- Carries the glass of a lit dashboard gauge, and spreads lamplight over the dial.
- Heights are from the top of the case's lip; minus is into the case.
- Case: bore Ø58.4, its mouth rounded 1.4; lip Ø62.6. A bezel with a bore of Ø63.2 closes over the lip.
- Glass underside at −0.8, on rubber squeezed to 1.0. The rubber's outside is Ø57.4, with corners of radius 0.8.
- Dial: Ø53, face at −6.6, markings out to radius 21.2. Light comes up between its edge and the case.
- Pointer: tip sweeps at radius 20.5, top of its blade at −3.9.
- The driver looks in through a Ø48 window and must not see the bright gap.
- The rubber's squeeze pushes it into the case.
- Yearly need: 50,000.

One drawn ring can do all three jobs: support, mask and reflector. I make it from 0.4 mm DC01 in a shallow draw with the middle pierced out, and paint it light grey to scatter the light.

A Ø63 flange rests on the case's lip and takes the rubber's push. The wall below is Ø58.2, 0.1 a side inside the bore. Its inside is Ø57.4, so it centres the rubber. The ledge's top lies at −1.8, just where the squeezed rubber needs it.

Inside the ledge the sheet steps down 1 mm and ends at Ø44. This edge hides the gap round the dial but leaves the markings open. It ends at −3.2, so it stays 0.7 above the pointer's blade and 1.5 outside its tip. The 3.4 mm left above the dial lets light from the ledge's underside reach the scale. There is no undercut, so plain press tools make it.

The part in CadQuery (millimetres):

```python
"""Spacer ring. Carries the lens, masks the dial's edge and throws the lamp's light onto the dial."""

import math

import cadquery as cq

CASE_D = 60
CASE_T = 0.8
WINDOW_D = 48
SPACER_D, SPACER_T, SPACER_STEP, MASK_D, MASK_H = 63, 0.4, 2.2, 44, 1
SPACER_R = CASE_D / 2 - CASE_T - 0.1
SPACER = [(MASK_D / 2, -SPACER_STEP - MASK_H), (WINDOW_D / 2 - MASK_H, -SPACER_STEP - MASK_H, 1.2), (WINDOW_D / 2, -SPACER_STEP, 0.8),
          (SPACER_R, -SPACER_STEP, 1.2), (SPACER_R, 0, 0.8), (SPACER_D / 2, 0)]

# The upper side runs parallel to the lower one, with concentric bends
miter = SPACER_T * math.tan(math.radians(22.5))
shifts = [0, -miter, -miter, -SPACER_T, -SPACER_T, 0]
bends = [-SPACER_T, SPACER_T, -SPACER_T, SPACER_T]
lower = [c[:2] for c in SPACER]
upper = [(x + dx, z + SPACER_T) for (x, z), dx in zip(lower, shifts)]
radii = [c[2] for c in SPACER[1:-1]]

profile = cq.Sketch().polygon(lower + upper[::-1] + lower[:1])
for (x, z), r in zip(lower[1:-1] + upper[1:-1], radii + [r + b for r, b in zip(radii, bends)]):
    profile = profile.vertices(cq.selectors.NearestToPointSelector((x, z, 0))).fillet(r).reset()

result = cq.Workplane("XZ").placeSketch(profile).revolve(360, (0, 0, 0), (0, 1, 0))
```
